This part turns the horn of a tiny servo and the shaft of its position sensor. z = 0 is the top of the sensor's bush, on which it rests.

- Sensor shaft: 1 mm, flat 0.3 mm off axis, 1.3 mm high. It must follow without play.
- Driving pinion: 9 teeth, module 0.3, 20 degrees, tip radius 1.74 mm, 4.25 mm away, z = 3.0 to 6.4. Ratio 9:19.
- The pinion's own wheel, radius 2.91 mm, turns at z = 1.1 to 3.0.
- Upper bearing: 4 mm bore, z = 8.35 to 9.4.
- Stop block: 113 degrees wide, centred toward the pinion, inner radius 2.1 mm, z = 6.5 to 8.35, in a room of radius 2.85 mm. Travel between stops: 190 degrees.
- Horn: 20-tooth spline, 3.9 mm, from z = 9.4, 2.7 mm long; 1.6 mm self-tapping screw.
- Stall torque 88.3 mN·m. 200,000 a year.

Wheel, journal, spline and stop lug share the same torque, so I make them one moulding in PA6 with 30% glass. The 19 teeth are 3.2 mm wide for a mesh force of 33 N.

The block and the travel leave 360 - 113 - 190 = 57 degrees for the lug. It rises from the underside of the teeth to above the wheel, out to a radius of 2.73 mm, and fills three tooth gaps that never meet the pinion.

Below the teeth a hub 2.5 mm across reaches down to the bush and passes the neighbouring wheel by 0.09 mm. Its D-shaped bore is 0.01 mm loose on the round and 0.02 mm tight on the flat, so it slides on but has no play in turning.

A 1.35 mm hole, 8 mm deep from the tip, takes the horn screw and cores out the thick middle. The gate sits on a rib beside the hub, under the lug. The stops keep that side away from the pinion's wheel, and the bush's face stays clean.

The part in FreeCAD (millimetres):

```python
"""Output gear. z = 0 is the underside of its teeth, 3.2 mm above the brief's z = 0 on the sensor's bush."""

from math import acos, atan2, cos, degrees, hypot, pi, radians, sin, sqrt, tan
import FreeCAD as App
import Part
from FreeCAD import Vector

HEIGHT = 19.3
BOTTOM_H, MIDDLE_H = 6.7, 8.5
SEAM = BOTTOM_H + MIDDLE_H
WELL_DEPTH = 3.05
DECK = SEAM - WELL_DEPTH
WALL = 1.05
DRAFT = 0.5
SLOPE = tan(radians(DRAFT))
LEAD_IN = 0.15
TOWER_H = 4.5


class STAGE_5:
    module = 0.3
    pinion, wheel = 9, 19
    centres = 4.25
    pressure_angle = 20
    shift = 0.3
    pinion_addendum, wheel_addendum = 1, 0.9
    backlash = 0.03


TIP_CLEARANCE = 0.06
FLANK_RUN_OUT = 0.2  # modules of roll by which the involute goes on below the mate's reach
END_PLAY = 0.1
WHEEL_GAP = 0.2
PAD_H = 0.15
FACE_1, FACE_2, FACE_3, FACE_4, FACE_5 = 0.7, 1, 0.9, 1.9, 3.2
GATE_AT = 1.7  # from the axis, on a rib that nothing runs past
GATE_RIB_W = 1
LEVEL_1 = DECK + PAD_H
LEVEL_2 = LEVEL_1 + FACE_1 + WHEEL_GAP
LEVEL_3 = LEVEL_2 + FACE_2 + WHEEL_GAP
LEVEL_4 = LEVEL_3 + FACE_3 + WHEEL_GAP
LEVEL_5 = LEVEL_4 + FACE_4 + WHEEL_GAP
TOWER_TOP = HEIGHT + TOWER_H
TOWER_CEILING = TOWER_TOP - WALL
SEAT_PLAY = 0.01  # on the diameter, between the D bore and the sensor's shaft
SPLINE_D, SPLINE_ROOT_D, SPLINE_TEETH, SPLINE_L = 3.9, 3.5, 20, 2.7
BEARING_D, JOURNAL_PLAY = 4, 0.04
JOURNAL_D = BEARING_D - JOURNAL_PLAY
HORN_HOLE_D, HORN_HOLE_DEPTH = 1.35, 8  # for a 1.6 self-tapping horn screw; it goes on down to core out the wheel
LUG_R, LUG_ANGLE = 2.73, 3 * 360 / STAGE_5.wheel
OUTPUT_HUB_D, OUTPUT_HUB_L = 2.5, LEVEL_5 - LEVEL_3  # reaches down past the driving pinion's own wheel and stands on the sensor's bush
KEY_NIP = 0.02  # the hub slides on the sensor's shaft and only its flat is this tight, so that the sensor follows without play
POT_SHAFT_D, POT_SHAFT_FLAT, POT_KEY_L = 1, 0.3, 1.3
ORIGIN, UP = Vector(0, 0, 0), Vector(0, 0, 1)


def polar(radius, angle):
    return Vector(radius * cos(angle), radius * sin(angle), 0)


def polygon(points):
    return Part.Face(Part.makePolygon(points + points[:1]))


def drafted(points, z, height):
    """The anticlockwise polygon at z, drawn up by height and narrowing by the mould's draft."""
    bottom, top = [], []
    for i, point in enumerate(points):
        before = (point - points[i - 1]).normalize()
        after = (points(i + 1) if callable(points) else points[(i + 1) % len(points)]) - point
        after.normalize()
        inset = (after - before) * (SLOPE * height / before.cross(after).z)
        bottom.append(point + Vector(0, 0, z))
        top.append(point + inset + Vector(0, 0, z + height))
    sides = [polygon([bottom[i - 1], bottom[i], top[i], top[i - 1]]) for i in range(len(points))]
    return Part.Solid(Part.Shell([polygon(bottom[::-1]), polygon(top)] + sides))


def involute(angle):
    return tan(angle) - angle


def gears_of(stage):
    """Teeth, shift, base radius and tip radius of the pinion and of the wheel, which takes the shift that the centre distance leaves."""
    alpha, teeth = radians(stage.pressure_angle), stage.pinion + stage.wheel
    working = acos(stage.module * teeth / 2 * cos(alpha) / stage.centres)
    wheel_shift = (involute(working) - involute(alpha)) * teeth / (2 * tan(alpha)) - stage.shift
    return [(count, shift, stage.module * count / 2 * cos(alpha), stage.module * (count / 2 + shift + addendum))
            for count, shift, addendum in ((stage.pinion, stage.shift, stage.pinion_addendum), (stage.wheel, wheel_shift, stage.wheel_addendum))]


def gear_outline(stage, gear, mate):
    """Involute spur teeth, the first one centred on +x; each root leaves its flanks on their tangents, outside the path of the mate's tips."""
    (teeth, shift, base_r, tip_r), (*_, mate_base_r, mate_tip_r) = gear, mate
    alpha, step = radians(stage.pressure_angle), 2 * pi / teeth
    root_r = stage.centres - mate_tip_r - TIP_CLEARANCE
    first_contact = sqrt(stage.centres ** 2 - (base_r + mate_base_r) ** 2) - sqrt(mate_tip_r ** 2 - mate_base_r ** 2)
    foot_roll, tip_roll = max(0, first_contact - FLANK_RUN_OUT * stage.module), sqrt(tip_r ** 2 - base_r ** 2)

    def half_gap(roll):
        return (pi / 2 - 2 * shift * tan(alpha) + stage.backlash / 2 / stage.module) / teeth - involute(alpha) + involute(atan2(roll, base_r))

    def flank(side):
        curve = Part.BSplineCurve()
        curve.interpolate([polar(hypot(base_r, roll), side * half_gap(roll)) for roll in rolls])
        return curve.toShape()

    rolls = [foot_roll + (tip_roll - foot_roll) * sqrt(k / 4) for k in range(5)]
    foot = polar(hypot(base_r, foot_roll), half_gap(foot_roll))
    corner_y = foot.y - (foot.x - root_r) * tan(half_gap(foot_roll) + atan2(foot_roll, base_r))
    root = Part.BSplineCurve()
    root.buildFromPolesMultsKnots(
        [Vector(foot.x, -foot.y, 0), Vector(root_r, -corner_y, 0), Vector(root_r, corner_y, 0), foot],
        [3, 1, 3], [0, 1, 2], False, 2)
    tooth_tip = Part.LineSegment(polar(tip_r, half_gap(tip_roll)), polar(tip_r, step - half_gap(tip_roll)))
    gap = [flank(-1), root.toShape(), flank(1), tooth_tip.toShape()]
    edges = [edge.rotated(ORIGIN, UP, degrees((k + 0.5) * step)) for k in range(teeth) for edge in gap]
    return Part.Face(Part.Wire(edges))


def wheel_outline(stage):
    return gear_outline(stage, *reversed(gears_of(stage)))


def flatted(diameter, flat):
    """A circle with one flat, that far from the centre on +x."""
    half = sqrt((diameter / 2) ** 2 - flat ** 2)
    start, end = Vector(flat, half, 0), Vector(flat, -half, 0)
    arc = Part.Arc(start, Vector(-diameter / 2, 0, 0), end)
    return Part.Face(Part.Wire([arc.toShape(), Part.LineSegment(end, start).toShape()]))


lug, journal = TOWER_CEILING - END_PLAY - LEVEL_5, TOWER_TOP - LEVEL_5
tip = journal + SPLINE_L

wheel = wheel_outline(STAGE_5).extrude(Vector(0, 0, FACE_5))
shaft = Part.makeCylinder(JOURNAL_D / 2, journal)
wedge = drafted([ORIGIN] + [polar(2 * LUG_R, radians(180 + k * LUG_ANGLE / 2)) for k in (-1, 1)], 0, lug)
stop = Part.makeCone(LUG_R, LUG_R - SLOPE * lug, lug).common(wedge)
step = 2 * pi / SPLINE_TEETH
tooth = ((SPLINE_ROOT_D, -0.4), (SPLINE_D, -0.12), (SPLINE_D, 0.12), (SPLINE_ROOT_D, 0.4))
spline = drafted([polar(d / 2, (k + share) * step) for k in range(SPLINE_TEETH) for d, share in tooth], journal, SPLINE_L)
gear = wheel.fuse(shaft).fuse(stop).fuse(spline).removeSplitter()

# Lead-in for the horn, and the hole for its screw
lead_in = polygon([
    Vector(SPLINE_D / 2 - LEAD_IN, 0, tip),
    Vector(SPLINE_D / 2 + LEAD_IN, 0, tip),
    Vector(SPLINE_D / 2 + LEAD_IN, 0, tip - 2 * LEAD_IN),
])
lead_in.rotate(ORIGIN, UP, degrees(step / 2))  # starts between two teeth
gear = gear.cut(lead_in.revolve(ORIGIN, UP, 360))
gear = gear.cut(Part.makeCylinder(HORN_HOLE_D / 2, HORN_HOLE_DEPTH, Vector(0, 0, tip - HORN_HOLE_DEPTH)))
gear = gear.cut(Part.makeCone(HORN_HOLE_D / 2, HORN_HOLE_D / 2 + LEAD_IN, LEAD_IN, Vector(0, 0, tip - LEAD_IN)))

# A rib below the lug carries the gate, away from the hub's thrust face
rib_top, rib_bottom = GATE_RIB_W / 2, GATE_RIB_W / 2 - SLOPE * OUTPUT_HUB_L
rib = polygon([
    Vector(-GATE_AT, -rib_top, 0),
    Vector(-GATE_AT, -rib_bottom, -OUTPUT_HUB_L),
    Vector(-GATE_AT, rib_bottom, -OUTPUT_HUB_L),
    Vector(-GATE_AT, rib_top, 0),
]).extrude(Vector(GATE_AT, 0, 0))
rib_end = Part.makeCone(rib_bottom, rib_top, OUTPUT_HUB_L, Vector(-GATE_AT, 0, -OUTPUT_HUB_L), UP, 180)
rib_end.rotate(Vector(-GATE_AT, 0, 0), UP, 90)

# Hub with a D bore for the potentiometer's shaft; its mouth is chamfered, and turns the shaft onto the flat
hub = Part.makeCone(OUTPUT_HUB_D / 2 - SLOPE * OUTPUT_HUB_L, OUTPUT_HUB_D / 2, OUTPUT_HUB_L, Vector(0, 0, -OUTPUT_HUB_L))
gear = gear.fuse(rib.fuse(rib_end).fuse(hub)).removeSplitter()
bore = flatted(POT_SHAFT_D + SEAT_PLAY, POT_SHAFT_FLAT - KEY_NIP).extrude(Vector(0, 0, POT_KEY_L + END_PLAY))
bore.translate(Vector(0, 0, -OUTPUT_HUB_L))
gear = gear.cut(bore)
mouth = [e for e in gear.Edges
         if all(abs(v.Z + OUTPUT_HUB_L) < 1e-4 and hypot(v.X, v.Y) < POT_SHAFT_D for v in e.Vertexes)]
gear = gear.makeChamfer(LEAD_IN, mouth)

result = gear
Part.show(result)
```
